Please design the body of a 62 g hand-launched aircraft, including the fixed fin. Datum: x forward, y left, z up from the belly; millimetres.

- Wing, pushed through from the left: x 1 to −88, nose z 39, tail z 35, 10 thick, 3% camber. Stop lug 8 × 10 at x −48, inner face y 15, foot z 32.
- Tailplane, likewise: x −259 to −321, z 16 to 15, 7 thick. Lug at x −288, inner face y 5, foot z 10. Second position: nose x −261, z 37.5, tail raised 2°.
- Canopy: level seat at z 35; tongue x 45 to 82, 28 wide, down to z 28, with 1 mm catch beads.
- Under it: cell 42 × 25 × 7.5, receiver 38 × 22, balance ball Ø9 at x 102, z 34.5.
- Motor plugs, 4.2 × 4, arrive under the wing at x −18.5.

It lands nose first on grass. 20,000 a year.

The body must be light and recover from knocks, so it is EPP bead foam, moulded in one piece in a mould parted on the centre plane. The fin is moulded with it and needs no joint.

The mould halves core the wing and tail slots. These therefore open outward at 0.7° and grip by 0.25 mm at the middle. Keyways below them end in shoulders that stop the lugs and centre both surfaces. Two 4 mm channels under the wing take glue once it is home.

A slide from above forms the canopy seat, the ball's socket and the bay. Four crush ribs leave 23.8 mm for the 25 mm cell. Grooves in the bay's walls take the canopy's beads.

The motor plugs need a straight way to the receiver, angled 19° to the centre line. No mould half can pull that, so two 7 mm passages are drilled from moulded ports. The plug's 5.8 mm diagonal passes.

The model, in build123d:

```python
"""Fuselage."""

import math
from functools import cache
from build123d import *

FULLNESS = 2.4  # of the fuselage's sections; 2 is an ellipse
BODY = [  # x, half width, belly, back
    (-337, 4, 11, 40), (-334, 7, 7, 46), (-324, 9.5, 5, 50), (-295, 11.5, 4, 52), (-268, 12, 4, 49), (-250, 12, 4, 40), (-232, 12, 4, 31),
    (-184, 13, 4, 33), (-128, 15.5, 4, 38), (-82, 18.5, 2, 47), (-36, 20.5, 1, 55), (10, 21, 0, 62), (46, 21, 0, 61), (82, 18.5, 4, 55),
    (107, 15, 9, 48), (124, 10.5, 15, 42), (133, 6, 22, 37), (136, 1.5, 27.5, 31.5)]
FIN = [  # z, leading edge, trailing edge, thickness
    (26, -224, -326, 9), (38, -239, -329, 9), (55, -255, -332, 8.5), (75, -271, -335, 8), (97, -288, -338, 7), (113, -305, -341, 6),
    (122, -321, -343, 5), (126, -335, -344, 3.5)]
WING = [  # y, leading edge, trailing edge, their heights, thickness
    (0, 1, -88, 39, 35, 10), (25, 1, -88, 39, 35, 10), (70, 1, -87, 39.5, 36, 10), (125, -1, -85, 41, 38.5, 9.5), (165, -5, -84, 43, 41, 9),
    (190, -12, -84, 45, 43, 8), (210, -21, -85, 49, 47, 7), (224, -32, -87, 54.5, 52.5, 6.5), (234, -47, -88, 59.5, 58, 5.5),
    (238, -61, -89, 62, 60.5, 5), (240, -78, -90, 63, 62, 4.5)]
TAIL = [  # as WING
    (0, -259, -321, 16, 15, 7), (20, -259, -321, 16, 15, 7), (55, -262, -319, 15.5, 15, 6.5), (80, -267, -318, 15, 14.5, 6),
    (97, -277, -318, 14.3, 14.3, 5), (106, -290, -318, 13.9, 13.9, 4.5), (110, -307, -318, 13.6, 13.6, 4)]
CAMBER, EDGE = 0.03, 3.2  # the wing's camber; trailing edges are as thick as foam fills
LOOP_NOSE, LOOP_TURN = (-261, 0, 37.5), 2  # the upper tail slot is the lower one again, with its trailing edge raised for looping
SLOT_GRIP, SLOT_DRAFT, SLOT_REACH = 0.25, 0.7, 24  # slots are tight at the centre plane and open outward; the tapered tips lead in
WING_LUG, TAIL_LUG = (-48, 15, 32, 37), (-288, 5, 10, 15)  # x, inner face, foot, root of the lugs that stop in keyways and centre wing and tailplane
LUG_L = 8
LUG_PLAY = 0.3
GLUE_WAYS, GLUE_WAY_D = [(-35, 35), (-66, 34.5)], 4  # x, z of channels across the wing slot's floor, filled once the wing is home
SEAT, SEAT_R = [(0, 72), (22, 35), (97, 35), (120, 56)], (38, 58)  # canopy seat: corners x, z, and the radii of the inner two
FOAM_DRAFT = 1.5
RX_BAY_X, RX_BAY_W, RX_FLOOR = (18, 58), 23, 10
CELL_BAY_X, CELL_BAY_W, CELL_SHELF = (41, 84), 27, 20
RIB_X, RIB_R, RIB_GRIP = (62, 76), 2.5, 0.6  # crush ribs that wedge the cell
TONGUE_GRIP = 0.3
BEAD_X, BEAD_Z, BEAD_OUT, BEAD_LAND = (48, 72), 31.5, 1, 0.6  # a bead on each flank of the canopy's tongue snaps into the bay's wall; z of its shoulder
BEAD_LEAD, BEAD_HOLD, BEAD_PLAY = 35, 45, 0.2  # slopes of its lead-in and its shoulder; room in the groove
WEIGHT_D, WEIGHT_AT = 9, (102, 0, 34.5)  # the steel ball that trims the aircraft, in a socket under the canopy's nose
PASSAGE_D, PASSAGE_END, PASSAGE_TURN, PASSAGE_L = 7, (5.5, 28), 19, 60  # a straight way for each motor's plug, from under the wing to y, z in the pit's back wall
PORT_X, PORT_Y, PORT, PASSAGE_PAST = -21, 15, (20, 8), 3  # its moulded mouth; how far the drill runs on into the pit
CELL_W = 25
CELL_T = 7.5
tan = lambda degrees: math.tan(math.radians(degrees))
sin = lambda degrees: math.sin(math.radians(degrees))
cos = lambda degrees: math.cos(math.radians(degrees))


def eased(rows, count):
    """Rows at even steps, on curves that pass through the given ones and never overshoot them."""
    steps = [math.hypot(b[0] - a[0], max(abs(v - u) for u, v in zip(a[1:], b[1:]))) for a, b in zip(rows, rows[1:])]
    rates = [[(v - u) / h for u, v in zip(a, b)] for a, b, h in zip(rows, rows[1:], steps)]
    slopes = [rates[0], *([2 * p * q / (p + q) if p * q > 0 else 0 for p, q in zip(a, b)] for a, b in zip(rates, rates[1:])), rates[-1]]
    out = []
    for i in range(count):
        s, k = i * sum(steps) / (count - 1), 0
        while k < len(steps) - 1 and s > steps[k]:
            s, k = s - steps[k], k + 1
        t, h = s / steps[k], steps[k]
        out.append([(1 + 2 * t) * (1 - t) ** 2 * a + t * (1 - t) ** 2 * h * p + t * t * (3 - 2 * t) * b + t * t * (t - 1) * h * q
                    for a, b, p, q in zip(rows[k], rows[k + 1], slopes[k], slopes[k + 1])])
    return out


def drafted(length, width, radius, at, height, draft):
    """A block with round corners that stands on `at`; a positive draft narrows it toward its far end."""
    less = abs(height) * tan(draft)
    with BuildPart(mode=Mode.PRIVATE) as block:
        for z, d in ((0, 0), (height, less)):
            with BuildSketch(Plane.XY.offset(at[2] + z)):
                with Locations(at[:2]):
                    RectangleRounded(length - 2 * d, width - 2 * d, radius - d) if radius else Rectangle(length - 2 * d, width - 2 * d)
        loft(ruled=True)
    return block.part


def peg(diameter, at, height, draft):
    """A round boss or core pin that stands on `at`; a positive draft narrows it toward its far end."""
    return Solid.make_cone(diameter / 2, diameter / 2 - abs(height) * tan(draft), abs(height), Plane(at, z_dir=(0, 0, math.copysign(1, height))))


def oval(x, half, low, high):
    """A section of the fuselage, in two halves that meet at the mould seam."""
    power = lambda v: math.copysign(abs(v) ** (2 / FULLNESS), v) if abs(v) > 1e-9 else 0
    side = lambda s: Edge.make_spline(
        [Vector(x, s * half * power(cos(a)), (low + high) / 2 + (high - low) / 2 * power(sin(a))) for a in range(-90, 91, 30)],
        [Vector(0, s * 0.6 * half, 0.02 * half), Vector(0, -s * 0.6 * half, 0.02 * half)], parameters=list(range(7)), scale=False)
    return Wire([side(1), side(-1)])


def aerofoil(y, nose, tail, nose_z, tail_z, thick, camber=0.0, grow=0.0, edge=EDGE):
    """A four-digit NACA section with a blunt trailing edge, `grow` larger all round."""
    def point(k):
        s = 1 - cos(15 * k)
        half = 5 * (0.2969 * s ** 0.5 - 0.126 * s - 0.3516 * s ** 2 + 0.2843 * s ** 3 - 0.1036 * s ** 4) * (thick - 0.3 * edge) + edge / 2 * s
        line = nose_z + (tail_z - nose_z) * s + 4 * camber * (nose - tail) * s * (1 - s)
        return Vector(nose + grow + (tail - nose - 2 * grow) * s, y, line + math.copysign(half + grow * (k != 0), k))
    points = [point(k) for k in range(-6, 7)]
    return Wire([Edge.make_spline(points, parameters=list(range(13))), Edge.make_line(points[-1], points[0])])


@cache
def body_skin(sunk=0.0):
    rows = [r for r in eased(BODY, 50) if not sunk or -30 < r[0] < 128]
    return Solid.make_loft([oval(x, half - sunk, low + sunk, high - sunk) for x, half, low, high in rows])


@cache
def fin_skin():
    return Solid.make_loft([aerofoil(-z, nose, tail, 0, 0, thick).rotate(Axis.X, -90) for z, nose, tail, thick in eased(FIN, 16)])


def slot(section, camber=0.0, middle=-SLOT_GRIP, draft=SLOT_DRAFT):
    """A section run across the fuselage, with draft from the centre plane."""
    return Solid.make_loft([aerofoil(y, *section, camber, middle + abs(y) * tan(draft)) for y in (-SLOT_REACH, 0, SLOT_REACH)], ruled=True)


LOOPING = Location(LOOP_NOSE, (0, LOOP_TURN, 0)) * Location((-TAIL[0][1], 0, -TAIL[0][3]))  # from the lower tail slot to the upper


def keyway(x, face, foot, root):
    """The lug's way in the floor of a slot; it opens to the left and ends in a shoulder."""
    height = root - foot + LUG_PLAY
    return Plane((x, face, root - height / 2), (1, 0, 0), (0, 1, 0)) * drafted(LUG_L + 2 * LUG_PLAY, height, 0, (0, 0, 0), SLOT_REACH - face, -SLOT_DRAFT)


def slots():
    """All that the two halves of the mould core across the fuselage."""
    glue_ways = [Solid.make_loft([Wire.make_circle(GLUE_WAY_D / 2 + abs(y) * tan(SLOT_DRAFT), Plane((x, y, z), (0, 0, 1), (0, 1, 0))) for y in (-SLOT_REACH, 0, SLOT_REACH)], ruled=True)
                 for x, z in GLUE_WAYS]
    ports = [Plane((PORT_X, s * PORT_Y, PASSAGE_END[1]), (1, 0, 0), (0, s, 0)) * drafted(*PORT, 3, (0, 0, 0), SLOT_REACH - PORT_Y, -FOAM_DRAFT) for s in (-1, 1)]
    tail = [slot(TAIL[0][1:]), keyway(*TAIL_LUG)]
    return [slot(WING[0][1:], CAMBER), keyway(*WING_LUG), *glue_ways, *ports, *tail, *(LOOPING * cutter for cutter in tail)]


def above_seat(lift=0.0, top=80, reach=SLOT_REACH + 2):
    """All that lies above the canopy seat, or `lift` inside it."""
    with BuildPart(mode=Mode.PRIVATE) as room:
        with BuildSketch(Plane.XZ) as profile:
            Polygon(*SEAT, (SEAT[-1][0] + 2, top + lift), (SEAT[0][0] - 2, top + lift), align=None)
            for corner, radius in zip(SEAT[1:], SEAT_R):
                fillet(profile.vertices().sort_by_distance(corner)[0], radius)
            if lift:
                offset(amount=-lift, kind=Kind.INTERSECTION)
        extrude(amount=reach, both=True)
    return room.part


def pocket(span, width, floor, top, draft=-FOAM_DRAFT, radius=2):
    return drafted(span[1] - span[0], width, radius, (sum(span) / 2, 0, floor), top - floor, draft)


def beads(play=0.0):
    """The canopy's two catches; with play, their grooves, whose shoulders bear on them."""
    flank = CELL_BAY_W / 2 + (BEAD_Z - CELL_SHELF) * tan(FOAM_DRAFT) + TONGUE_GRIP
    out, root = BEAD_OUT + play, -1
    shoulder = lambda y: (flank + y, BEAD_Z + (BEAD_OUT - y) * tan(90 - BEAD_HOLD))
    lead = lambda y: (flank + y, BEAD_Z - BEAD_LAND - 2 * play - (out - y) / tan(BEAD_LEAD))
    with BuildPart(mode=Mode.PRIVATE) as pair:
        with BuildSketch(Plane.YZ.offset(sum(BEAD_X) / 2)):
            Polygon((flank + root, lead(-TONGUE_GRIP)[1]), lead(-TONGUE_GRIP), lead(out), shoulder(out), shoulder(root), align=None)
            mirror(about=Plane.YZ)
        extrude(amount=(BEAD_X[1] - BEAD_X[0]) / 2 + 3 * play, both=True)
    return pair.solids()


def weight_socket(top=SEAT[-1][1]):
    """A drafted hole with a round floor, in which the trim weight lies."""
    radius, height = WEIGHT_D / 2, top - WEIGHT_AT[2]
    with BuildPart(mode=Mode.PRIVATE) as hole:
        with BuildSketch(Plane.XZ):
            with BuildLine():
                CenterArc((0, 0), radius, -90, 90)
                Polyline((radius, 0), (radius + height * tan(FOAM_DRAFT), height), (0, height), (0, -radius))
            make_face()
        revolve(axis=Axis.Z)
    return hole.part.moved(Location(WEIGHT_AT))


def bay(top=56):
    """The receiver's pit and the cell's shelf under the canopy."""
    with BuildPart(mode=Mode.PRIVATE) as room:
        add(pocket(CELL_BAY_X, CELL_BAY_W, CELL_SHELF, top, radius=1))
        for x in RIB_X:
            for s in (-1, 1):
                add(peg(2 * RIB_R, (x, s * (CELL_W / 2 - RIB_GRIP + RIB_R), CELL_SHELF), CELL_T - 0.5, FOAM_DRAFT), mode=Mode.SUBTRACT)
        add(pocket(RX_BAY_X, RX_BAY_W, RX_FLOOR, top, -1))
        add(beads(BEAD_PLAY))
    return room.part


PASSAGES = [Plane((RX_BAY_X[0], s * PASSAGE_END[0], PASSAGE_END[1]), (0, 0, 1), (cos(PASSAGE_TURN), -s * sin(PASSAGE_TURN), 0)) for s in (-1, 1)]  # right, left; z points into the pit

with BuildPart() as fuselage:
    add(body_skin())
    add(fin_skin())
    for cutter in (*slots(), above_seat(), bay(), weight_socket()):
        add(cutter, mode=Mode.SUBTRACT)
    for passage in PASSAGES:
        add(Solid.make_cylinder(PASSAGE_D / 2, PASSAGE_L + PASSAGE_PAST, passage.offset(-PASSAGE_L)), mode=Mode.SUBTRACT)

result = fuselage.part
```
